Needed: the support behind a small touch screen at the front of a bench instrument. It presses the screen against its gasket, carries the display's circuit board, and ties the plastic bezel to the instrument's frame.

Datum: the centre of the screen's back; x to the right, y up, depth towards the rear.
- Screen module: 44 x 74 mm. Its flat cable, which needs an 18 x 4 mm passage, leaves at (2, -31).
- Bezel: four bosses for 2.2 mm tapping screws at (±25.5, ±18), ending level with the screen's back. Its rim ends 2.35 mm in front of that level; behind the rim, the frame's sheet cover closes the right side, with its inner face at x = 33.5.
- Frame: a wall face at x = -30, square to the screen, with M3 threads at y = ±30, 11 mm behind the screen's back. Below the upper thread, a guide rail's pad stands 3 mm proud of this face. Its top edge, with a 0.8 mm fillet, rises towards the rear: it reaches y = 24.0 at 13 mm and y = 24.9 at 16 mm behind the screen's back.
- Circuit board: M3 fixings at x = -13.5 and 17.5, y = ±21.5, held 6 mm behind the screen's back.
- Load: fingertip presses on the screen.
- Dry, indoors; 400 a year.

The screen needs a flat back, and the frame's wall stands at right angles to it. One folded sheet gives both. At 400 a year, laser and brake need no tool of their own.

I choose 5052 aluminium, 1.5 mm thick. It folds to an inside radius of 1.5 mm, and it is soft enough for pressed-in M3 standoffs, which go into four 4.2 mm holes and carry the circuit board.

The plate is 72 mm high and ends at x = 32.5, 1 mm short of the cover. Two tabs, each 12 mm wide, fold back 16 mm along the wall, centred on its screws at y = ±30. Setting them at the plate's ends gives the widest stance against a press near the top or bottom of the screen. Notches beside the tabs keep the fold from tearing the plate; between them the edge stays 0.5 mm off the wall. The cable passes through an 18 x 4 mm round-ended slot. Bezel screws get 2.5 mm holes.

The upper tab's lower rear corner is cut off by 5 x 5 mm. A square corner, at y = 24 and 16 mm deep, runs up to 0.9 mm into the fillet of the rail's pad, and keeps the tab from lying flat on the wall. The cut clears the fillet by 0.6 mm and leaves 2.5 mm of metal beside the screw's hole.

The part in CadQuery (millimetres):

```python
"""Display bracket. The centre of the screen's back is at (0, -54, -9.35); x runs right, y up and z to the front."""

import math
import cadquery as cq

CLEAR = {2.5: 2.9, 3: 3.4, 4: 4.5, 5: 5.5}
CLINCH_HOLE = 4.2  # self-clinching M3 nuts and standoffs


def grid(xs, ys):
    return [(x, y) for x in xs for y in ys]


def pair(middle, span):
    return middle - span / 2, middle + span / 2


BEAM_W = 70
BEAM_WALL = 5
WALL_X = BEAM_WALL - BEAM_W / 2
POD_WALL = 2
WINDOW_Y = -54
SCREEN, GASKET_T, GASKET_SQUEEZE = (44, 74, 6), 2, 0.65
SCREEN_Z = -POD_WALL - GASKET_T + GASKET_SQUEEZE
BRACKET_Z, BRACKET_T, BRACKET_R, BRACKET_L = SCREEN_Z - SCREEN[2], 1.5, 1.5, 72
BRACKET_TAB, BRACKET_REACH = 12, 16
BRACKET_CUT = 5  # off the upper tab's lower rear corner, to clear the fillet of the rail's pad
POD_SCREW_HOLE = 2.5
POD_SPOTS = grid((-25.5, 25.5), pair(WINDOW_Y, 36))
BRACKET_SPOTS = grid(pair(WINDOW_Y, BRACKET_L - BRACKET_TAB), [BRACKET_Z - 11])  # (y, z)
TAIL_SLOT, TAIL_Y = (18, 4), WINDOW_Y - 31
DISPLAY_AT = (2, WINDOW_Y)
DISPLAY_HOLES = grid((-15.5, 15.5), (-21.5, 21.5))

BRACKET_BEND_X = WALL_X + BRACKET_T + BRACKET_R
BRACKET_TABS = [pair(y, BRACKET_TAB) for y, _ in BRACKET_SPOTS]

under = BRACKET_Z - BRACKET_T


def bracket_plate():
    """The plate behind the screen, with a relief beside each tab."""
    (bottom, low), (high, top), root, edge = *BRACKET_TABS, BRACKET_BEND_X, WALL_X + 0.5
    right = BEAM_W / 2 - 2.5
    return (
        cq.Workplane("XY", origin=(0, 0, under))
        .polyline([
            (root, bottom), (right, bottom), (right, top), (root, top),
            (root, high), (root + 1, high), (root + 1, high - BRACKET_T), (edge, high - BRACKET_T),
            (edge, low + BRACKET_T), (root + 1, low + BRACKET_T), (root + 1, low), (root, low),
        ])
        .close()
        .extrude(BRACKET_T)
        .edges("|Z and >X").fillet(2)
        .edges("|Z and <X").fillet(1)
    )


def bracket_tab(ys):
    """A tab against the wall, with its right-angled bend up to the plate."""
    x, z = BRACKET_BEND_X, under - BRACKET_R
    foot = BRACKET_Z - BRACKET_REACH
    outer = BRACKET_R + BRACKET_T
    s = math.sqrt(0.5)
    return (
        cq.Workplane("XZ", origin=(0, ys[1], 0))
        .moveTo(WALL_X, foot)
        .lineTo(WALL_X, z)
        .threePointArc((x - outer * s, z + outer * s), (x, BRACKET_Z))
        .lineTo(x, under)
        .threePointArc((x - BRACKET_R * s, z + BRACKET_R * s), (WALL_X + BRACKET_T, z))
        .lineTo(WALL_X + BRACKET_T, foot)
        .close()
        .extrude(BRACKET_TAB)
    )


lower_tab, upper_tab = [bracket_tab(ys) for ys in BRACKET_TABS]
corner = (WALL_X + BRACKET_T / 2, BRACKET_TABS[1][0], BRACKET_Z - BRACKET_REACH)
upper_tab = upper_tab.edges(cq.selectors.NearestToPointSelector(corner)).chamfer(BRACKET_CUT)

wall = cq.Workplane("YZ", origin=(WALL_X, 0, 0))
front = cq.Workplane("XY", origin=(0, 0, BRACKET_Z))
display = cq.Workplane("XY", origin=(*DISPLAY_AT, BRACKET_Z))

result = (
    bracket_plate()
    .union(lower_tab)
    .union(upper_tab)
    .cut(wall.pushPoints(BRACKET_SPOTS).circle(CLEAR[3] / 2).extrude(BRACKET_T))
    .cut(front.pushPoints(POD_SPOTS).circle(POD_SCREW_HOLE / 2).extrude(-BRACKET_T))
    .cut(display.pushPoints(DISPLAY_HOLES).circle(CLINCH_HOLE / 2).extrude(-BRACKET_T))
    .cut(front.pushPoints([(DISPLAY_AT[0], TAIL_Y)]).slot2D(*TAIL_SLOT).extrude(-BRACKET_T))
)
```
